- Joins one end of a guard hoop to the front edge of a robot's deck.
- Datum: centre of the hoop's end, on the deck's upper face; distances run backward from there.
- Hoop: 8 mm steel rod, arriving 25° off vertical. Its end can stand up to 3 mm above the deck.
- Deck: 3 mm aluminium. Its rim begins only 11 mm behind the datum, so the rod stands in front of it.
- Deck threads: M3 at 21 and 40 mm.
- Load: a 200 N push backward on the hoop's top, shared by two feet. Each takes 100 N and a tipping moment of 8.1 N m.
- Indoors; 12 a year.

The rod stands ahead of the deck, so the foot is a short tongue that reaches back to the two threads. I laser-cut it from 4 mm S355, which welds readily to the steel rod.

A push on the hoop lifts the front of the tongue and presses its tail onto the deck. The weakest section is at the first screw hole: 18 mm of width less 3.4 leaves 14.6 mm, and 8,100 N mm over 38.9 mm³ gives 208 MPa, against a yield of 355. At 3 mm thick it would be 370 MPa and bend.

The plate is 57 mm long, with 9 mm ahead of the rod's centre and 48 behind. A 9.2 mm hole takes the rod's slanting end, which an 8 mm hole would not admit, and gives the weld a seat with 4.4 mm of metal on either side. Corners are rounded to 6 mm.

The model, in FreeCAD:

```python
"""Hoop foot."""

import FreeCAD as App
import Part
from FreeCAD import Vector

CLEAR = {3: 3.4, 4: 4.5, 5: 5.5, 6: 6.6}  # ISO 273 medium
FOOT_T, FOOT_W, FOOT_L, FOOT_HOLE, FOOT_SCREWS = 4, 18, 48, 9.2, (21, 40)


def holes(shape, points, d):
    return shape.cut([Part.makeCylinder(d / 2, FOOT_T + 2, Vector(x, y, -1)) for x, y in points])


foot = Part.makeBox(FOOT_L + FOOT_W / 2, FOOT_W, FOOT_T, Vector(-FOOT_W / 2, -FOOT_W / 2, 0))
corners = [e for e in foot.Edges if abs(e.Vertexes[0].Z - e.Vertexes[1].Z) > FOOT_T / 2]
foot = foot.makeFillet(6, corners)
foot = holes(foot, [(0, 0)], FOOT_HOLE)
foot = holes(foot, [(x, 0) for x in FOOT_SCREWS], CLEAR[3])

result = foot
Part.show(result)
```
